This piece covers the back of the thumb's knuckle on a sensing glove, between the wide sleeve on the ball of the thumb and the narrow one on the thumb itself. It must follow a bend of 55 degrees.

Measure from the knuckle's axis, on the thumb's centre line. The wide sleeve ends 9 mm behind it, in a section 36.4 mm wide and 28 mm high with 13 mm corners. The centre of that section lies 4 mm away from the forefinger and 1.5 mm low. The narrow sleeve starts 11 mm in front; it is 27 by 23 mm outside, with 10.5 mm corners, and goes underneath your piece. The palm-side piece meets yours at the height of the centre line.

A flat bend sensor in a stretch pocket lies along the top. A saddle is sewn through both layers 13.5 mm in front, 8.6 mm to each side. Fifty a year; hand washing.

Stretch decides the material. The top of the thumb lies 12.5 mm above the axis, so a bend of 55 degrees lengthens it by 0.96 × 12.5 = 12 mm. The free cloth between the sleeves is 20 mm long and must reach 1.6 times that. Power knit goes to twice its length.

I take it 1 mm thick, heat-set on a last of the knuckle and trimmed. The piece keeps its height, and narrows by 7.7 mm over 20 mm on the side away from the forefinger. A flat piece would roll into that taper, but would have to stretch where the side turns by 21 degrees into the straight lap; the last sets that turn.

The shape runs straight from the wide section to one of 29 by 25 mm, which is the narrow sleeve plus one thickness all round. It then goes on for 5 mm as a lap, where the saddle's stitches pass through both cloths. Both sections have their top at 12.5 mm, so the ridge is level and the sensor lies flat on it. The lower edge is trimmed at the centre line, to be sewn to the palm side.

The model, in CadQuery:

```python
"""Thumb knuckle back. Back (1) or palm side (-1) of the thumb over its knuckle."""

import math
import cadquery as cq

KNIT = 1.0  # polyester-elastane power knit, which stretches to twice its length and keeps a heat-set shape
LAP = 5  # cross seams are lapped, and sewn while the cloth lies open
EASE = 0.05  # between cloth and skin
THUMB = (29, 25, 11.5)  # width, height, corner
LONG_BEFORE = 21
THUMB_PROXIMAL = 32
THUMB_KINK = 16  # between metacarpal and phalanges
THUMB_BASE = (35, 28, 13)  # width, height, corner
THUMB_BASE_AT = (9, -4, -1.5)  # the middle of its seam, from the knuckle


def oval(width, height, corner, inset=0.0):
    """A digit's section, set in from the sleeve's outside."""
    return (
        cq.Sketch()
        .rect(width - 2 * inset, height - 2 * inset)
        .vertices()
        .fillet(corner - inset)
        .reset()
    )


def thumb_cone(inset=0.0, lap=LAP):
    """From the ball of the thumb to the end of the lap over its stall."""
    x, y, z = THUMB_BASE_AT
    root_x = LONG_BEFORE - THUMB_PROXIMAL
    width, height, corner = THUMB_BASE
    base = oval(width / math.cos(math.radians(THUMB_KINK)), height, corner, inset)
    root = oval(*THUMB, inset)
    cone = (
        cq.Workplane("YZ")
        .placeSketch(
            base.moved(cq.Location(cq.Vector(y, z, x))),
            root.moved(cq.Location(cq.Vector(0, 0, root_x))),
        )
        .loft()
    )
    if lap:
        cone = cone.union(cq.Workplane("YZ", origin=(root_x, 0, 0)).placeSketch(root).extrude(-lap))
    return cone


def half(side):
    """All above (side 1) or below (-1) a side seam."""
    return cq.Workplane("XY").box(600, 600, 300).translate((0, 0, side * (150 + EASE / 5)))


side = 1

result = thumb_cone().intersect(half(side)).cut(thumb_cone(KNIT))
```
